This arbor carries one grinding wheel at the lower end of a spindle that turns clockwise, seen from the wheel nut. Drag must tighten the nut. The neighbouring spindle turns the other way, and fitters must not mix up the two arbors.

Measure from the wheel's upper face, which needs a shoulder.

- Below: a wheel 5.5 mm thick, bore 11 mm, with a notch for a 2 mm pin centred 2.5 mm down. Then an M10 × 1 nut, 6 mm high.
- Above: a collar whose face is at 10.5 mm, with an 8 mm bore open for 14.5 mm. One M4 set screw clamps at 17 mm.

The fitter needs a 14 mm spanner hold against the nut. The wheel sees 15 N sideways and 0.28 N m, in grinding dust, and it must run true. Quantity: 500 a year.

Turning from 14 mm hexagon bar gives the spanner hold for nothing. A 6 mm length of hexagon stays and forms the wheel's shoulder.

The seat is 10.99 mm across and ends 1 mm short of the wheel's lower face, so the nut clamps the wheel and not the seat. A short cone leads the wheel on. The M10 × 1 thread is left-hand, because drag on a clockwise spindle would loosen a right-hand nut. A 3 mm dimple in the tip marks this version.

A 9 mm neck leads to the 7.99 mm shank, 14 mm long. The shank has a 7 mm waist under the set screw, which keeps its burr off the fit. At the neck 15 N makes only about 3 MPa, and in the shank's undercut about 5 MPa, so accuracy matters more than strength, and seat and shank are ground. Grinding can't reach into a sharp corner, and the radius left there could hold the wheel off the hexagon and make it run out. So both have an undercut at the shoulder, 1 mm wide and 0.2 mm deep. The pin's hole goes right through, so a worn pin can be driven out. C45, blackened.

The part in build123d (millimetres):

```python
"""Left-hand wheel arbor, tip down; z = 0 is the nut's lower face, and the wheel's upper face is at z = 11.5."""

import math
from build123d import *

EDGE = 0.3  # broken edges and lead-ins
FIT = 0.02  # comes off a spigot or shaft end, or off the reamer for a pressed pin
TRUE_FIT = 0.01  # comes off the ground seats that keep a wheel running true
B608 = (8, 22, 7)
HEX_AF = 14
NUT_H = 6
SEAT_D = 11
WHEEL_T = 5.5
HEX_H = 6
HEX_BEVEL = 0.7
NECK_D = 9
NECK_L = 4.5
SEAT_L, SEAT_LEAD = 4.5, 0.5  # shorter than the wheel is thick, so that the nut clamps the wheel
LEFT_MARK_D = 3  # a dimple in the tip tells the left-hand arbor
WHEEL_THREAD = 10
TIP_Z = 0.3
THREAD_RELIEF_D = 8.5
THREAD_RELIEF_W = 1.5
PIN_D = 2
PIN_Z = 9
SHANK_L = 14
WAIST_D = 7
WAIST_W = 5
WAIST_Z = 6.5
UNDERCUT_W, UNDERCUT_DEEP = 1, 0.2  # where the ground seat and shank meet their shoulders
HEX_CORNERS = HEX_AF / math.cos(math.radians(30))
HEX_Z = NUT_H + WHEEL_T
SEAT_Z = HEX_Z - SEAT_L
THREAD_END_Z = SEAT_Z - THREAD_RELIEF_W
COLLAR_Z = HEX_Z + HEX_H + NECK_L
UP = (Align.CENTER, Align.CENTER, Align.MIN)


def half_section(*points):
    """The section of a turned piece, from (diameter, z) corners."""
    with BuildSketch(Plane.XZ) as section:
        with BuildLine():
            Polyline(*[(d / 2, z) for d, z in points], close=True)
        make_face()
    return section.sketch


def radial(radius, angle, z):
    """A place on a round piece, with its z pointing outward."""
    return Rot(0, 0, angle) * Location((radius, 0, z), (0, 90, 0))


def broken(d, z0, z1, low=EDGE, high=EDGE):
    """An outside diameter from z0 up to z1, with its ends chamfered."""
    return [*([(d - 2 * low, z0)] if low else []), (d, z0 + low), (d, z1 - high), *([(d - 2 * high, z1)] if high else [])]


ARBOR_OUTSIDE = (broken(WHEEL_THREAD, TIP_Z, SEAT_Z, 0.7, 0) + broken(SEAT_D - TRUE_FIT, SEAT_Z + SEAT_LEAD, HEX_Z, 0, 0) + broken(HEX_CORNERS, HEX_Z, HEX_Z + HEX_H, HEX_BEVEL, HEX_BEVEL)
                 + broken(NECK_D, HEX_Z + HEX_H, COLLAR_Z, 0, 0) + broken(B608[0] - TRUE_FIT, COLLAR_Z, COLLAR_Z + SHANK_L, 0, 0.5))


def ring_section(d0, d1, z, width):
    return half_section((d0, z), (d1, z), (d1, z + width), (d0, z + width))


def on_axis(profile):
    """An outside profile, closed along the axis."""
    return half_section((0, profile[0][1]), *profile, (0, profile[-1][1]))


left = True

with BuildPart() as arbor:
    with BuildSketch():
        RegularPolygon(HEX_CORNERS / 2, 6)
    extrude(amount=COLLAR_Z + SHANK_L)
    revolve(on_axis(ARBOR_OUTSIDE), mode=Mode.INTERSECT)
    revolve(ring_section(THREAD_RELIEF_D, SEAT_D, THREAD_END_Z, THREAD_RELIEF_W), mode=Mode.SUBTRACT)
    revolve(ring_section(WAIST_D, NECK_D, COLLAR_Z + WAIST_Z - WAIST_W / 2, WAIST_W), mode=Mode.SUBTRACT)  # the set screw's burr stays off the fit
    for d, z in ((SEAT_D, HEX_Z - UNDERCUT_W), (B608[0], COLLAR_Z)):
        revolve(ring_section(d - TRUE_FIT - 2 * UNDERCUT_DEEP, d, z, UNDERCUT_W), mode=Mode.SUBTRACT)  # wheel and collar seat flat
    with Locations(radial(0, 0, PIN_Z)):
        Hole((PIN_D - FIT) / 2)  # reamed through, so that the pin can be driven out
    if left:
        with Locations((0, 0, TIP_Z)):
            Cone(LEFT_MARK_D / 2, 0, LEFT_MARK_D / 2, align=UP, mode=Mode.SUBTRACT)

result = arbor.part
```
